- Design the body that carries the sensing pins at the end of a gas flowmeter probe. 1,500 are needed a year.
- Datum: centre of its lower face; x downstream, z up toward the tube.
- Three pin sleeves, 3 mm outside and 2.3 mm inside, stand 25 mm below the datum at (x, y) = (-2, 2), (2, 2) and (0, -4). Copper cores of 2.2 mm enter them from above.
- Guard: two round-ended legs, 7 x 2 mm, inner faces at y = ±9, reaching z = 11. A 60 N sideways knock acts 37 mm below the datum.
- Tube: 19.05 x 2 mm, starting at z = 50.
- Junction board: 12.7 mm across, 1 mm thick, soldered outside the body to leads that reach z = 62. Then 40 mm of spare lead coils beneath it, no tighter than R 2.4. Joining the tube must not overheat it.
- The body passes a 25 mm hole, but never a 19.4 mm bore, under 855 N.
- Outside: dry gas, 30 bar proof, -40 to 130 °C.

- **Task:** hold three pins gas-tight, house their wiring and act as the probe's blow-out stop.
- **Making:** turned from 316L bar, which suits the gas and welds to the tube; the guard slots are then milled.
- **Stop:** the lower 18 mm is 22 mm across. It passes the 25 mm hole but overlaps the 19.4 mm bore by 1.3 mm a side. A short taper above it centres on the bore's edge.
- **Pins:** sockets of 3.05 mm leave a thin brazing gap. They are 2 mm deep in a 4 mm floor, and the step at their end sets the pins' height. Funnels 3.8 mm wide lead the cores in from the deep chamber.
- **Wiring:** the mouth is at 54 mm, so the leads stand out 8 mm for soldering. The spare coils in a chamber of 12 x 18 mm, under a ledge for the board.
- **Tube joint:** a 14.8 mm spigot, 4 mm long, locates the tube and backs the butt weld. The seam lies 27 mm above the board, to limit its heating.
- **Guard:** slots 7.2 mm wide and 2 mm deep locate the legs before welding.

CAD program (build123d, mm):

```python
"""Sensor body."""

from math import radians, tan
from build123d import *

CUT = Mode.SUBTRACT
EDGE = 0.5  # chamfer of turned edges
TIP_D = 22
TIP_H = 18
TIP_TAPER = 2.5
TIP_L = 50
CHAMBER_D, CHAMBER_FLOOR, SOCKET_D, LEDGE = 12, 4, 13, 22
GUARD_GAP = 18
GUARD_W = 7
GUARD_T = 2
GUARD_LAP = 11
GUARD_SLOT_W = GUARD_W + 0.2
PIN_X = 2
PIN_Y = 2
PIN_BORE, PIN_SOCKET, PIN_SEAT, REFERENCE_Y, FUNNEL_D = 2.3, 3.05, 2, -4, 3.8
PINS = {"heated": (-PIN_X, PIN_Y), "reference": (0, REFERENCE_Y), "wake": (PIN_X, PIN_Y)}
TUBE_D = 19.05
SPIGOT_D = 14.8
SPIGOT_L = 4
FUNNEL_DEPTH = FUNNEL_D / 2 / tan(radians(118 / 2))


def turned(*section, on=Plane.XY, mode=Mode.ADD):
    """Revolves a half section of (radius, height) about the normal of a plane."""
    with BuildSketch(Plane(on.origin, on.x_dir, -on.y_dir)) as half:
        Polygon(*section, align=None)
    revolve(half.sketch, Axis(on.origin, on.z_dir), mode=mode)


def rod(d, start, end, on=Plane.XY, mode=Mode.ADD):
    """A cylinder between two heights on the normal of a plane."""
    with Locations(on.offset((start + end) / 2)):
        Cylinder(d / 2, abs(end - start), mode=mode)


def weld_end(z, way):
    """From the tip of a spigot that enters the tube, to the seam at z."""
    tip = z + way * SPIGOT_L
    return [((SPIGOT_D - EDGE) / 2, tip), (SPIGOT_D / 2, tip - way * EDGE), (SPIGOT_D / 2, z), (TUBE_D / 2, z)]


TIP_SHANK = [*weld_end(TIP_L, 1), (TUBE_D / 2, TIP_H + TIP_TAPER), (TIP_D / 2, TIP_H)]

with BuildPart() as body:
    turned((0, 0), (TIP_D / 2, 0), *reversed(TIP_SHANK), (0, TIP_L + SPIGOT_L))
    rod(SOCKET_D, LEDGE, TIP_L + SPIGOT_L, mode=CUT)
    rod(CHAMBER_D, CHAMBER_FLOOR, LEDGE, mode=CUT)
    # Slots that locate the guard's tongues
    for turn in (0, 180):
        with BuildSketch(Plane.XZ.rotated((0, 0, turn)).offset(GUARD_GAP / 2)):
            SlotCenterToCenter(2 * GUARD_LAP - GUARD_W, GUARD_SLOT_W, rotation=90)
        extrude(amount=2 * GUARD_T, mode=CUT)
    # Sockets of the sleeves, and funnels that lead the cores into them
    for x, y in PINS.values():
        rod(PIN_SOCKET, 0, PIN_SEAT, Plane((x, y, 0)), CUT)
        rod(PIN_BORE, 0, CHAMBER_FLOOR, Plane((x, y, 0)), CUT)
        turned((0, 0), (FUNNEL_D / 2, 0), (0, -FUNNEL_DEPTH), on=Plane((x, y, CHAMBER_FLOOR)), mode=CUT)

result = body.part
```
